A camera on a drone's gimbal is held by a single tripod screw, and could turn on it. Give its lens a rest that prevents this. The camera is set down from above and lifted out the same way.

Datum is the lens's axis where it crosses the front edge of the base plate; x to the side, y up, z forward. The lens barrel is 60 mm across and ends at z = 15, its last 2 mm bevelled. The plate is 5 mm thick, its top at y = -30. Its front edge has M2.5 threads, 7 mm deep, at x = ±22 and y = -32.5. Use M2.5 x 20 cap screws, heads 4.5 mm across.

The camera weighs 350 g; at 3 g that is about 10 N. It must not be scratched or squeezed, and nothing may stand before the glass. Dry outdoor use, one a craft, 1,000 a year.

A trough under the barrel stops the camera from turning and leaves the way up free. I cut it to a 61.2 mm bore and line it with 0.5 mm tape, so there is 0.1 mm all round: close enough to hold direction, loose enough not to squeeze. The bore alone doesn't assure this gap, as the 2.8 mm screw holes let the block shift 0.15 mm. So screw the camera down first, push the block up against a 0.1 mm strip of film laid round the barrel, tighten the block's screws and draw the film out.

The block is 66 mm wide and 20 high, from the plate's underside at y = -35 up to -15. There the trough holds the barrel 60 degrees to each side of its lowest point, and the horns are still about 6 mm thick at their tips. Below the lens 4.4 mm of metal remain.

The lining is there because a bare 60.2 mm bore, with sharp edges 0.1 mm from the barrel, would scratch it when the camera is set down and when the craft shakes. It is self-adhesive polyethylene tape, as wide as the block is deep, and folds over the horns' tips, whose inner edges are rounded by 0.5 mm for it. Line the block before fitting it.

It is 14 mm deep and so ends 1 mm behind the lens's front. The 20 mm screws pass it and take 6 mm of thread in the plate. Their heads lie just inside the lower edge.

At 1,000 a year I mill it from 6061-T6 bar; a die would not pay. Outer corners have 2 mm radii.

CAD program (CadQuery, mm):

```python
"""Lens saddle. The origin is the lens's axis."""

import cadquery as cq

SIDES = (1, -1)  # left, right; z is forward
CLEAR = {2: 2.2, 2.2: 2.5, 2.5: 2.8, 2.9: 3.2, 3: 3.4}
CRADLE_Z = -22
CRADLE_T = 5
LENS_AT = (0, CRADLE_Z + 30)
LENS_BARREL = 60
SADDLE_T, SADDLE_W, SADDLE_H, SADDLE_SCREW = 14, 66, 20, 22
LINING, TIP_RADIUS = 0.5, 0.5  # polyethylene tape in the trough, and the rounded edges that it folds over

low = CRADLE_Z - CRADLE_T - LENS_AT[1]

barrel = cq.Workplane("XY").circle((LENS_BARREL + 2 * LINING + 0.2) / 2).extrude(SADDLE_T)
screws = (
    cq.Workplane("XY")
    .pushPoints([(s * SADDLE_SCREW, low + CRADLE_T / 2) for s in SIDES])
    .circle(CLEAR[2.5] / 2)
    .extrude(SADDLE_T)
)

saddle = (
    cq.Workplane("XY")
    .box(SADDLE_W, SADDLE_H, SADDLE_T, centered=(True, True, False))
    .edges("|Z")
    .fillet(2)
    .translate((0, low + SADDLE_H / 2, 0))
    .cut(barrel)
)
# Before the screw holes are cut, only the horns' inner edges lie within the barrel's width
saddle = saddle.edges("|Z").filter(lambda e: abs(e.Center().x) < LENS_BARREL / 2).fillet(TIP_RADIUS)
saddle = saddle.cut(screws)

result = saddle
```
